The last link of a robot arm: it bolts to the final reducer and offers tools a standard face. Datum: tool face, z = 0, on the flange's axis; z points into the arm.
- Tool side: ISO 9409-1-80-6-M8. The maker's own gripper instead uses six M8 on Ø118, reached from beside it.
- Reducer: output face at z = 16, Ø94, entering 5 mm; twelve M6 threads on Ø66. A seal ring lies in this face at about Ø49.
- The reducer's fixed case, Ø113, starts at z = 23; the arm's body, Ø150, at z = 42. Dust must be kept from the gap between output and case.
- The reducer's grease drains along the axis.
- A 6 mm gauge marks zero at the rim.
- Load 50 kg, centred 200 mm below; torque 610 N m peak.
- 300 a year.

Almost everything here is round about one axis, so it is turned, from C45, then drilled and blackened. Steel gives the M8 threads a long life under tools that are changed often.

The disc is 16 mm thick over the reducer, with the standard's Ø50 recess 6 mm deep, six M8 on Ø80 and an 8 mm dowel hole. Twelve M6 screws hold it from the tool side, their heads in counterbores 7 mm deep. At 13 kN each and a friction of 0.15 they carry 12 × 13 × 0.15 × 33 = 770 N m, above the peak.

The outside is Ø139, to make room for the second circle on Ø118. Its threads are blind, in 21 mm of metal. From there a skirt rises to z = 40 round the reducer's case, 2 mm clear of it and of the arm's body, and shields the gap from dust.

A flush M10 x 1 plug in the middle drains the grease, inside the seal ring. A notch in the rim takes the gauge.

There is one dowel hole only. The recess centres the tool and one pin sets its angle; neither the standard nor the maker's gripper has a pin for a second hole, which would be needless drilling and reaming on 300 flanges a year.

CAD program (build123d, mm):

```python
"""Tool flange."""

import math
from typing import NamedTuple
from build123d import *

PITCH = {3: 0.5, 4: 0.7, 5: 0.8, 6: 1, 8: 1.25, 10: 1.5, 12: 1.75, 16: 2, 20: 2.5}  # ISO 261, coarse
CLEAR = {3: 3.4, 4: 4.5, 5: 5.5, 6: 6.6, 8: 9, 10: 11, 12: 13.5, 16: 17.5, 20: 22}  # ISO 273, medium
SINK = {4: 8, 5: 10, 6: 11, 8: 15, 10: 18, 12: 20, 16: 26, 20: 39}  # counterbores and spot faces
POINT = math.tan(math.radians(20))
TIGHT = 0.02  # off a bore that grips a dowel or an idler's bearing
CENTRE = [(0, 0)]


def top(z, x=0, y=0):
    return Plane((x, y, z), (1, 0, 0), (0, 0, 1))


def under(z, x=0, y=0):
    return Plane((x, y, z), (1, 0, 0), (0, 0, -1))


def polar(r, angle, x=0, y=0):
    return x + r * math.cos(math.radians(angle)), y + r * math.sin(math.radians(angle))


def ring(count, circle, start=None):
    """Points on a pitch circle; the first lies half a step from x."""
    return [polar(circle / 2, (180 / count if start is None else start) + 360 * k / count) for k in range(count)]


class Holes(NamedTuple):
    """Holes that go into a face: "drill", "flat" (a flat-bottomed drill), "ream" or "tap". sink: diameter and height of a counterbore above that face. edge: chamfer of the mouth."""

    plane: Plane
    points: list
    d: float
    depth: float
    kind: str = "drill"
    sink: tuple = ()
    fine: float = 0
    point: float = POINT
    edge: float = 0

    @property
    def pitch(self):
        return self.fine or PITCH[self.d]

    @property
    def drill(self):
        """Diameter and full depth of the drill."""
        if self.kind == "tap":
            return round(self.d - self.pitch + 0.001, 1), self.depth + 3 * self.pitch
        if self.kind == "ream":
            return round(self.d - (0.2 if self.d < 13 else 0.5), 1), self.depth + 1
        return self.d, self.depth

    @property
    def profile(self):
        d, deep = self.drill
        steps = [(self.d / 2, -self.depth), (d / 2, -self.depth)] if d < self.d else []
        mouth = [(0, self.sink[1]), (self.sink[0] / 2, self.sink[1]), (self.sink[0] / 2, 0)] if self.sink else [(0, 0)]
        rim = [(self.d / 2 + self.edge, 0), (self.d / 2, -self.edge)] if self.edge else [(self.d / 2, 0)]
        return [*mouth, *rim, *steps, (d / 2, -deep), (0, -deep - self.point * d / 2 * (self.kind != "flat"))]

    def places(self, lift=0):
        return [self.plane.location * Pos(u, v, lift) for u, v in self.points]

    def threads(self):
        return [{"male": False, "d": self.d, "pitch": self.pitch, "from": list(a.position), "to": list(b.position)} for a, b in zip(self.places(), self.places(-self.depth))]


def tapped(plane, points, size, depth, sink=(), fine=0):
    return Holes(plane, points, size, depth, "tap", sink, fine)


def passing(plane, points, size, grip, sunk=0):
    """Clearance holes through grip; the screws' heads lie on the face, sunk below the surface."""
    return Holes(plane, points, CLEAR[size], grip + 1, "drill", (SINK[size], sunk) if sunk else ())


class Flat(NamedTuple):
    """A milled face or pocket about the plane's origin; without a corner radius the cutter runs out all round."""

    plane: Plane
    w: float
    h: float
    rise: float
    corner: float = 0


TAPER_PLUG = (10, 1, 8)  # DIN 906, flush: thread, pitch, length
NOTCH = (16, 6, 5)  # length, width, depth. At an axis' zero a 6 mm gauge drops into a notch on each of its two links


def flush_port(plane, wall, points=CENTRE):
    return tapped(plane, points, TAPER_PLUG[0], wall + 2, fine=TAPER_PLUG[1])


def zero_notch(plane, across=False):
    """Runs out over the edge of a face, along the plane's x or across it."""
    length, width, depth = NOTCH
    return Flat(plane.offset(-depth), *((width, length) if across else (length, width)), depth + 1, width / 2 - 0.01)


HAND = 200  # wrist centre to the tool flange


class Reducer(NamedTuple):
    """A two-stage cycloidal unit. Its carrier's output face is z = 0 and its body lies below; bolts are (count, circle, size)."""

    name: str
    ratio: float
    flange: float
    body: float
    carrier: float
    bore: float
    length: float
    nose: float  # the case begins so far behind the output face
    seat: float  # and its flange so far
    thick: float
    case_bolts: tuple
    carrier_bolts: tuple
    through: bool  # the carrier's bolts pass through it from behind
    seal: float  # bore of the O-ring in the output face; it lies outside the bolts where their heads stand in grease
    grams: tuple  # case, carrier, input

    @property
    def case_ring(self):
        return ring(*self.case_bolts[:2])

    @property
    def carrier_ring(self):
        return ring(*self.carrier_bolts[:2])

    @property
    def carrier_holes(self):
        size = self.carrier_bolts[2]
        if self.through:
            return passing(under(size + 1 - self.length), self.carrier_ring, size, self.length - size - 1, size + 2)
        return tapped(top(0), self.carrier_ring, size, 1.5 * size + 4)


REDUCER_6 = Reducer("cycloidal reducer 25N, tapped carrier, 41 to 1, 245 N m", 41, 133, 113, 94, 30, 62, 7, 44, 12, (12, 123, 5), (12, 66, 6), False, 46, (1500, 2300, 300))
PILOT = 5  # a carrier stands so deep in the link that it drives
NOSE_END = -158
CARRIER_6 = -184
FLANGE_D, FLANGE_THICK, FLANGE_HEIGHT = 139, HAND + CARRIER_6, HAND + NOSE_END - 2
ISO_RING, ISO_PILOT, ISO_DOWEL = ring(6, 80), (50, 6), (8, 20)
RIM_RING = ring(6, 118)  # a second circle, whose screws are reached beside the gripper's spacer
FLANGE_PROFILE = [(0, ISO_PILOT[1]), (ISO_PILOT[0] / 2, ISO_PILOT[1]), (ISO_PILOT[0] / 2, 0, 0.5), (FLANGE_D / 2, 0, 1), (FLANGE_D / 2, FLANGE_HEIGHT, 1), (58.5, FLANGE_HEIGHT, 1), (58.5, FLANGE_THICK + PILOT), (REDUCER_6.carrier / 2, FLANGE_THICK + PILOT, 0.5), (REDUCER_6.carrier / 2, FLANGE_THICK), (0, FLANGE_THICK)]
FLANGE_HOLES = dict(
    carrier=passing(under(7), REDUCER_6.carrier_ring, 6, FLANGE_THICK - 7, 7),
    tool=tapped(under(0), ISO_RING, 8, FLANGE_THICK + 3),
    rim=tapped(under(0), RIM_RING, 8, 14),
    grease=flush_port(under(ISO_PILOT[1]), FLANGE_THICK - ISO_PILOT[1]),  # reducer 6's outlet
    zero_notch=zero_notch(under(0, FLANGE_D / 2 + 2)),
    dowel=Holes(under(0), [(-40, 0)], ISO_DOWEL[0] - TIGHT, ISO_DOWEL[1] / 2, "ream"),
)


def broken(profile):
    """The outline with each corner that has a third number chamfered by it."""
    out = []
    for k, (r, z, *c) in enumerate(profile):
        if not c:
            out.append((r, z))
            continue
        for other in (profile[k - 1], profile[(k + 1) % len(profile)]):
            f = c[0] / math.hypot(other[0] - r, other[1] - z)
            out.append((r + f * (other[0] - r), z + f * (other[1] - z)))
    return out


def half_plane(plane):
    return Plane(plane.origin, plane.x_dir, -plane.y_dir)


def turned(profile, plane=Plane.XY, mode=Mode.ADD):
    """Revolves an outline of (radius, height) about the plane's normal."""
    with BuildSketch(half_plane(plane)) as half:
        Polygon(*broken(profile), align=None)
    revolve(half.sketch, Axis(plane.origin, plane.z_dir), mode=mode)


def rod(d, start, end, plane=Plane.XY, mode=Mode.ADD, bore=0):
    turned([(bore / 2, start), (d / 2, start), (d / 2, end), (bore / 2, end)], plane, mode)


def slab(plane, w, h, depth, corner=0, taper=0, mode=Mode.ADD):
    with BuildSketch(plane) as outline:
        RectangleRounded(w, h, corner) if corner else Rectangle(w, h)
    extrude(outline.sketch, depth, plane.z_dir, taper=taper, mode=mode)


def cutter(cut):
    with BuildPart() as tool:
        if isinstance(cut, Flat):
            slab(Plane.XY, cut.w, cut.h, cut.rise, cut.corner)
        else:
            turned(cut.profile)
    return [at * tool.part.solid() for at in (cut.places() if isinstance(cut, Holes) else [cut.plane.location])]


def machine(*cuts):
    """Takes milled faces and seats off the piece in hand, then its holes."""
    for cut in sorted(cuts, key=lambda c: isinstance(c, Holes)):
        add(cutter(cut), mode=Mode.SUBTRACT)


def groove_bore(*grooves):
    """The grooves of retaining rings in a bore on z."""
    for start, width, floor in grooves:
        rod(floor, start, start + width, mode=Mode.SUBTRACT)


def lathe_piece(profile, *cuts, grooves=(), bore_grooves=()):
    with BuildPart() as piece:
        turned(profile)
        for start, width, floor in grooves:
            rod(floor + 20, start, start + width, mode=Mode.SUBTRACT, bore=floor)
        groove_bore(*bore_grooves)
        machine(*cuts)
    return piece.part


result = lathe_piece(FLANGE_PROFILE, *FLANGE_HOLES.values())
```
